A rod limits how far a lifting arm travels. It hangs from the arm's lower link by a rod end, between two lugs. This part is one of those lugs.

- Link: steel box section with a flat underside, which is the datum.
- Pin: 25 mm in diameter, square to the link's length, 40 mm below the underside.
- Rod end: 31 mm wide with a 32 mm outer radius. The lugs stand 32 mm apart.
- Load on the pair: 39 kN push at the bottom of the travel and up to 30 kN pull at the top. The rod leans up to 36 degrees from square to the link, one way at the bottom and the other way at the top.
- The two pin holes must line up once the lugs are in place.
- Indoor, painted.
- Quantity: 60 a year.

A leaning rod pushes along the link as well as into it, so the lug needs a broad foot more than a thick one. At the bottom stop each lug takes 19.5 kN, of which about 11 kN acts along the link at 40 mm height. On a foot 90 mm long and 15 mm thick that is 22 MPa in bending, and the direct push adds 12.

The head is a 32 mm radius round the finished 25 mm hole, which leaves 19.5 mm of steel for the pull at the top of the travel. The pin bears on 25 × 15 mm with 52 MPa. Straight flanks run from the head to the foot, so there is no notch where the load turns.

I cut it by laser from 15 mm S355 plate and weld its foot to the link. Welding pulls plates out of line, so the holes of the pair are bored and reamed together afterwards. The laser cuts them at 23 mm, as the model has them, which leaves 1 mm a side for this. Cut at the full 25 mm, they would leave nothing to ream.

The model, in CadQuery:

```python
"""Stop rod lug. The origin is on the pin's axis; the foot, at y = 40, lies against the link's underside."""

import math
import cadquery as cq

BOX_H = 120
STOP_EYE = (-395, -100)
CLEVIS_D = 25  # finished: the welded pair is bored and reamed together
REAM_STOCK = 2  # on the diameter, left by the laser
CLEVIS_T = 15
CLEVIS_R = 32

reach = -STOP_EYE[1] - BOX_H / 2
foot = 90

# where the flank from the foot's corner touches the round end
angle = math.atan2(reach, foot / 2) - math.acos(CLEVIS_R / math.hypot(foot / 2, reach))
tangent_x = CLEVIS_R * math.cos(angle)
tangent_y = CLEVIS_R * math.sin(angle)

result = (
    cq.Workplane("XY")
    .moveTo(foot / 2, reach)
    .lineTo(-foot / 2, reach)
    .lineTo(-tangent_x, tangent_y)
    .threePointArc((0, -CLEVIS_R), (tangent_x, tangent_y))
    .close()
    .extrude(CLEVIS_T)
    .faces(">Z")
    .workplane(origin=(0, 0, 0))
    .hole(CLEVIS_D - REAM_STOCK)
)
```
